- Body of a robot joint: holds motor, reducer and brake, and carries the next link on its side.
- Datum: joint axis z; side link toward +x, its axis at z = 0.
- Reducer: 110 mm across, enters from below, seats at z = −31.5; twelve M4 on 102 mm, and a 92 × 1.5 mm O-ring between it and the seat. A 47 × 7 mm shaft seal sits directly above that seat.
- Stator: 85 mm across, z = −14 to 9, bonded.
- Motor end shield: 107.8 mm pilot, seats at z = 17; three M3 on 102.4 mm at 90°, 210°, 330°.
- Brake guide: 10 mm across, 24 mm long, mouth at z = 17, 49 mm from the axis at 150°.
- Side link: 111.9 mm spigot, 6.5 mm deep from a rim at x = 69.5; ten M4 on 100 mm at 30° steps, two opposite places left for a 4 mm stop pin and a radial M3 screw.
- A 6 mm wire bundle runs from the top to the side link's centre.
- Cap: 121.4 mm across at its rim, on a plane tilted 15°, highest over the side link, z = 44.5 on the axis.
- Load: 220 N m. 6,000 a year.

Three open ends and many internal seats at 6,000 a year point to die casting in A380, with the seats machined afterwards from 0.5 mm of stock. Cores draw through the top, the bottom and the side flange, with 1.2° of draft on the main walls.

The barrel is 119 mm across. Its wall is 3 mm at the top and thickens downward with the draft. A 4 mm partition separates reducer from motor and holds the seal in a raised collar. Above it stands a sleeve for the stator, about 3.5 mm thick at its top. Ribs join sleeve to barrel and take the reducer's and end shield's threads, so the walls between them stay thin; a wider rib holds the brake guide's bore.

The side boss is 117 mm across and blends into the barrel with a 6 mm radius. It is cored into rings and ribs. Those under the M4 threads are 8 mm wide, and one pocket goes right through as the window for the wires.

CAD program (CadQuery, mm):

```python
"""Large housing."""

import math
import cadquery as cq

PITCH = {3: 0.5, 4: 0.7}
TAP_DRILL = {3: 2.5, 4: 3.3}
POINT = 0.3  # height of a drill's point, in diameters
LEAD = 0.4  # lead-in chamfers
GLUE = 0.05  # bond line
STOCK = 0.5  # machining stock on die castings
DRAFT = 1.2
SLOPE = math.tan(math.radians(DRAFT))
SLANT = 15  # of the rim between housing and cap
COUPLING_ANGLES = [a for a in range(30, 360, 30) if a != 180]  # from the locating screw
SPOT_FACE = 8
LOCATING_HOLE = 3.1
PIN = 8
STOP_HEIGHT = 3
PIN_LENGTH = 15
SPRING_FITTED = 8
SLEEVE_LENGTH = PIN_LENGTH + SPRING_FITTED + 1
CUSHION_D = 10
O_GROOVE = {1: (1.6, 0.75), 1.5: (2, 1.15)}  # width and depth for each cord, which is squeezed by a quarter
SEAL_WIDTH = 7
LEG_THREAD = 8

# Outside. The axis is z, with the cap up and the output down; the side flange faces +x
barrel = 59.5
neck = barrel - 1  # side boss, and the barrel below the arched step
side = 69.5  # centre to the side flange
end = 56  # centre to the housing's open end
top = 81
rim = 44.5  # height of the slanted rim on the axis
blend = 6
arch = 26  # height of the arched step

# Coupling
bolt = 4
bolt_circle = 50
bolt_thread = 9.6
spigot = 56
recess = 6.5
ribs = (15, 17.5, 42, 44.5, 55)  # edges of the side flange's rings
rib, boss = 2.5, 8
channel = 16  # wire way from the centre to the window

# Reducer
gear_r = 55
gear_seat = -31.5
gear_circle = 51
gear_screws, gear_thread = 12, 9.3
seal_r = 47 / 2
brim_ring = (92, 1.5)  # O-ring at the flexspline's brim (bore, cord)

# Motor
stator_r = 42.5
stator_at, stack = -14, 23
stator_top = stator_at + stack
sleeve = stator_r + 3.5
wall_r = barrel - 3  # inside, at the top of the rim
floor = gear_seat + 4

# Brake and carrier
deck = 17  # the carrier and the brake pin's head stand here
pin = (49, 150)  # radius, angle
pin_boss = CUSHION_D + 5
pilot = 54.6 - 0.7
leg_r, leg_angles = 51.2, (90, 210, 330)


def turn(axis, angle):
    return cq.Location((0, 0, 0), axis, angle)


def at(radius, angle, z=0):
    """A place on a circle, with its x pointing outward."""
    return turn((0, 0, 1), angle) * cq.Location((radius, 0, z))


def copies(tool, places):
    return tool.newObject([tool.val().moved(place) for place in places])


def turned(outline):
    """Revolves an outline of (radius, z) about z."""
    return cq.Workplane("XZ").polyline(outline).close().revolve(360, (0, 0, 0), (0, 1, 0))


def bored(places, outline):
    """A hole of that outline at each place, down its z."""
    tip = [(0, outline[-1][1])] if outline[-1][0] else []
    return copies(turned([(0, outline[0][1]), *outline, *tip]), places)


def tapped(places, d, depth):
    """Blind threads, drilled two pitches deeper."""
    core, bottom = TAP_DRILL[d], depth + 2 * PITCH[d]
    return bored(places, [(d / 2, 0), (d / 2, -depth), (core / 2, -depth), (core / 2, -bottom), (0, -bottom - POINT * core)])


def reamed(places, d, depth):
    """Blind holes for pins, drilled a little deeper."""
    return bored(places, [(d / 2, 0), (d / 2, -depth), (d / 2 - 0.1, -depth), (d / 2 - 0.1, -depth - 0.6)])


def tapered_slot(separation, width, height, taper=DRAFT):
    """A slot along x, raised with draft; width holds at the root."""
    tip = width - 2 * math.tan(math.radians(taper)) * height
    return (
        cq.Workplane()
        .slot2D(separation + width, width)
        .workplane(offset=height)
        .slot2D(separation + tip, tip)
        .loft(ruled=True)
    )


def bars(angles, start, stop, width, z, height, taper):
    """Radial ribs with round ends that taper from their root at z; width holds at the tip."""
    root = width + 2 * math.tan(math.radians(taper)) * height
    return copies(tapered_slot(stop - start, root, height, taper), [at((start + stop) / 2, a, z) for a in angles])


def polar(radius, angle, centre=(0, 0)):
    a = math.radians(angle)
    return centre[0] + radius * math.cos(a), centre[1] + radius * math.sin(a)


def sector(inner, outer, angle, rib, height):
    """The pocket between two rings and two ribs that stand that angle apart, about x, raised with draft."""
    r = 1.6
    a, b = [angle / 2 - math.degrees(math.asin((rib / 2 + r) / radius)) for radius in (inner + r, outer - r)]
    c, d = polar(inner + r, a), polar(outer - r, b)  # centres of the rounded corners
    normal = angle / 2 + 90
    wires = []
    for z in (0, height):
        inset = SLOPE * z
        corner, low, high = r - inset, inner + inset, outer - inset
        upper = [
            polar(low, a),
            polar(corner, (a + 180 + normal) / 2, c),
            polar(corner, normal, c),
            polar(corner, normal, d),
            polar(corner, (normal + b) / 2, d),
            polar(high, b),
        ]
        lower = [(x, -y) for x, y in upper]
        wires.append(
            cq.Workplane("XY", origin=(0, 0, z))
            .moveTo(*lower[0])
            .threePointArc((low, 0), upper[0])
            .threePointArc(upper[1], upper[2])
            .lineTo(*upper[3])
            .threePointArc(upper[4], upper[5])
            .threePointArc((high, 0), lower[5])
            .threePointArc(lower[4], lower[3])
            .lineTo(*lower[2])
            .threePointArc(lower[1], lower[0])
            .close()
            .val()
        )
    return cq.Workplane(obj=cq.Solid.makeLoft(wires, True))


def rim_plane(rise=0):
    s, c = math.sin(math.radians(SLANT)), math.cos(math.radians(SLANT))
    return cq.Plane((0, 0, rim + rise), (c, 0, s), (-s, 0, c))


def rim_section(radius, rise):
    """Where the rim's plane, raised, cuts a cylinder."""
    return cq.Workplane(rim_plane(rise)).ellipse(radius / math.cos(math.radians(SLANT)), radius).val()


def wall_radius(z):
    return wall_r - SLOPE * (neck - z)


# The side flange's rim: z points out of it, x toward the cap
side_flange = cq.Location(cq.Plane((side, 0, 0), (0, 0, 1), (1, 0, 0)))
rib_face = side_flange * cq.Location((0, 0, STOCK - recess)) * turn((1, 0, 0), 180)

# The inside of the barrel as cast: it leaves a partition, the stator's sleeve and the ribs that take screws
low, seat, seal_top = -end - STOCK, gear_seat - STOCK, gear_seat + SEAL_WIDTH
room = (
    turned([(0, floor), (wall_radius(floor), floor), (wall_radius(top), top), (0, top)])
    .faces("<Z")
    .edges()
    .fillet(1.5)
    .cut(turned([(0, floor), (sleeve + SLOPE * (stator_top - floor), floor), (sleeve, stator_top), (0, stator_top)]))
)
low_ribs = [a for a in range(0, 360, 360 // gear_screws) if a not in (*leg_angles, pin[1])]
for angles, width, height in (
    (low_ribs, boss, floor + 3 * bolt - 2),
    (leg_angles, 6.2, deck + 2.5),
    ([pin[1]], pin_boss, deck + STOCK),
):
    room = room.cut(bars(angles, stator_r - 1, barrel, width, floor - 1, height + 1 - floor, 0.8))
ledge = stator_at + STOCK
room = room.union(
    turned(
        [
            (0, low),
            (gear_r - 0.25, low),
            (gear_r - 0.8, seat),
            (seal_r - 0.3, seat),
            (seal_r - 0.7, seal_top - STOCK),
            (seal_r - 2.5, seal_top - STOCK),
            (seal_r - 2.7, seal_top + 2),
            (seal_r + 3, seal_top + 2),
            (seal_r + 4, floor),
            (stator_r - 2, floor),
            (stator_r - 1.4, ledge),
            (stator_r - 0.7, ledge),
            (stator_r - 0.2, stator_top),
            (stator_r + 0.4, stator_top + 0.7),
            (stator_r + 0.7, deck + 3),
            (0, deck + 3),
        ]
    )
)
# the wide boss is cored from both ends
blade = tapered_slot(CUSHION_D - 2.6, 2.6, 7)
room = (
    room.union(bored([at(*pin, deck)], [(CUSHION_D / 2 - 0.4, 1), (CUSHION_D / 2 - 1.8, gear_seat + 13 - deck)]))
    .union(bored([at(gear_circle, pin[1], seat)], [(1.4, -1), (1.1, 7)]))
    .union(copies(blade, [at(stator_r + 1, pin[1], seat) * turn((0, 0, 1), 90)]))
)

# The side flange as cast: its recess and the pockets between its ribs
hub, hub_out, middle, middle_out, edge = ribs
depth = side - recess - 12
side_pockets = (
    bored(
        [side_flange],
        [
            (spigot - 0.3, STOCK),
            (spigot - 0.7, STOCK - recess),
            (hub, STOCK - recess),
            (hub - SLOPE * depth, STOCK - recess - depth),
        ],
    )
    .union(copies(sector(hub_out, middle, 30, rib, depth), [rib_face * at(0, a) for a in range(45, 330, 30)]))
    .union(copies(sector(middle_out, edge, 30, boss, depth), [rib_face * at(0, a) for a in range(15, 360, 30)]))
)

# Wire window, from the middle of the side flange toward the cap
window_depth = side - recess - sleeve - 1
wire_way = tapered_slot(hub_out + 2, channel, window_depth).translate((hub_out / 2 + 1, 0, 0))
wire_window = copies(sector(hub_out, middle, 60, rib, window_depth), [rib_face]).union(copies(wire_way, [rib_face]))

# The arched step on both flanks
cones = [
    cq.Solid.makeCone(1.75 * barrel, 2.25 * barrel, 2 * barrel, cq.Vector(0, 0, arch - end - 2 * barrel), cq.Vector(0, way, 0))
    for way in (-1, 1)
]
relief = (
    cq.Workplane(obj=cones[0])
    .union(cq.Workplane(obj=cones[1]))
    .cut(cq.Workplane().cylinder(10 * barrel, neck))
    .union(turned([(0, -3 * top), (barrel + 1, -3 * top), (barrel + 1, -end - STOCK), (0, -end - STOCK)]))
)

# A barrel with a blended side boss and a flared, slanted rim
flare = cq.Solid.makeLoft([rim_section(barrel + swell, rise) for swell, rise in ((-0.4, -4.5), (0.8, -1.5), (0.8, 1))], True)
casting = (
    cq.Workplane()
    .cylinder(side + STOCK, neck, centered=(True, True, False))
    .rotate((0, 0, 0), (0, 1, 0), 90)
    .cut(side_pockets)
    .union(cq.Workplane().cylinder(3 * top, barrel).rotate((0, 0, 0), (0, 0, 1), 180))
)
casting = (
    casting.edges()
    .filter(
        lambda e: e.geomType() == "BSPLINE"
        and abs(math.hypot(e.positionAt(0.3).y, e.positionAt(0.3).z) - neck) < 0.01
    )
    .fillet(blend)
    .cut(relief)
    .union(cq.Workplane(obj=flare))
    .cut(cq.Workplane(rim_plane()).rect(6 * top, 6 * top).extrude(3 * top))
    .cut(room)
    .cut(wire_window)
)

# Reducer's seat, with its threads and the O-ring's groove
groove, (groove_width, groove_depth) = sum(brim_ring) / 2, O_GROOVE[brim_ring[1]]
gear_threads = [at(gear_circle, 360 * k / gear_screws, gear_seat) * turn((1, 0, 0), 180) for k in range(gear_screws)]
housing = (
    casting.cut(
        bored(
            [cq.Location((0, 0, 0))],
            [
                (barrel + 1, -end - 1),
                (barrel + 1, -end),
                (gear_r + LEAD, -end),
                (gear_r, LEAD - end),
                (gear_r, gear_seat),
                (seal_r + LEAD, gear_seat),
                (seal_r, gear_seat + LEAD),
                (seal_r, gear_seat + SEAL_WIDTH),
            ],
        )
    )
    .cut(tapped(gear_threads, bolt, gear_thread))
    .cut(
        turned(
            [
                (groove - groove_width / 2, gear_seat),
                (groove + groove_width / 2, gear_seat),
                (groove + groove_width / 2, gear_seat + groove_depth),
                (groove - groove_width / 2, gear_seat + groove_depth),
            ]
        )
    )
)

# Seats of the carrier, the stator and the brake pin
housing = (
    housing.cut(
        bored(
            [cq.Location((0, 0, 0))],
            [(pilot, deck + 4), (pilot, deck), (stator_r + GLUE, deck), (stator_r + GLUE, stator_at)],
        )
    )
    .cut(tapped([at(leg_r, a, deck) for a in leg_angles], 3, LEG_THREAD))
    .cut(bored([at(*pin, deck)], [(CUSHION_D / 2, 1), (CUSHION_D / 2, -SLEEVE_LENGTH)]))
)

# The half of a coupling that takes the spigot: recess, ten threads and the holes of stop pin and locating screw
locating_screw = at(neck - 0.2, 0, -recess / 2) * turn((0, 1, 0), 90)
housing = (
    housing.cut(
        bored(
            [side_flange],
            [(neck + 0.5, 3), (neck + 0.5, 0), (spigot + LEAD, 0), (spigot, -LEAD), (spigot, -recess)],
        )
    )
    .cut(tapped([side_flange * at(bolt_circle, a, -recess) for a in COUPLING_ANGLES], bolt, bolt_thread))
    .cut(reamed([side_flange * at(bolt_circle, 180, -recess)], bolt, PIN - STOP_HEIGHT))
    .cut(
        bored(
            [side_flange * locating_screw],
            [(SPOT_FACE / 2, 3), (SPOT_FACE / 2, 0), (LOCATING_HOLE / 2, 0), (LOCATING_HOLE / 2, spigot - neck - 0.5)],
        )
    )
)

result = housing
```
